- The balance control of a preamplifier, turned by the fingertips around a separate volume knob.
- Datum: the front panel's face, on the common axis.
- It drives a plain hollow spindle, 9 mm outside, that ends 8 mm in front of the panel.
- The volume knob is 30 mm across; its rear face is 9 mm in front of the panel. The two must turn independently.
- The panel is 4 mm thick with a 38 mm hole. A scale of engraved marks starts at 20.5 mm radius and must stay visible.
- Behind the panel, a nut begins 13.5 mm back.
- Travel 300° between stops inside the control; the setting must be readable.
- Open gaps at most 1.5 mm wide.
- 3,000 a year.

The ring has to fill the panel's hole yet turn freely, so it is 36 mm across, with 1 mm all round. Its rear face lies 2 mm inside the hole, so only that narrow gap shows. It is 13.5 mm long and stands 11.5 mm out of the panel for the fingers.

The front has a recess 31 mm across and 3 mm deep. The volume knob sits 2.5 mm into it, with 0.5 mm free at the rim and at the floor, so the knobs don't rub and the joint looks closed.

A 9.1 mm bore fits the spindle over 10 mm. As the spindle has no flat, a radial M3 set screw grips it, from below, out of sight. A vee line 0.6 mm wide along the top shows the setting.

Everything but the screw hole and the line is round, so the ring is turned from 6061-T6 bar, then drilled, tapped, engraved and anodised.

The model, in OpenSCAD:

```openscad
// Balance ring. z = 0 is its rear face, 2 mm behind the panel's face; z runs toward the user, y up.

$fn = 192;

EDGE = 0.4;
KNOB_D = 30;
RING_D = 36;
RING_L = 13.5;
RING_GAP = 1;
RING_RECESS = 3;
OUTER_BORE = 9.1;
LINE_W = 0.6;
RING_SCREW_Z = 6.5;
eps = 0.01;

module set_screw_hole(z, d, reach) {
    translate([0, 0, z])
        rotate([90, 0, 0])
            cylinder(d = d, h = reach + eps);
}

// An engraved line up the side of the ring, from z = 0.
module vee_line(x, y, length) {
    translate([x, y, -eps])
        cylinder(d = LINE_W, h = length + 2 * eps, $fn = 4);
}

top = RING_D / 2;

difference() {
    rotate_extrude()
        polygon([
            [0, 0],
            [top - EDGE, 0],
            [top, EDGE],
            [top, RING_L - EDGE],
            [top - EDGE, RING_L],
            [0, RING_L]
        ]);
    translate([0, 0, -eps])
        cylinder(d = OUTER_BORE, h = RING_L + 2 * eps);
    translate([0, 0, RING_L - RING_RECESS])
        cylinder(d = KNOB_D + RING_GAP, h = RING_RECESS + eps);
    set_screw_hole(RING_SCREW_Z, 3, top);
    vee_line(0, top, RING_L);
}
```
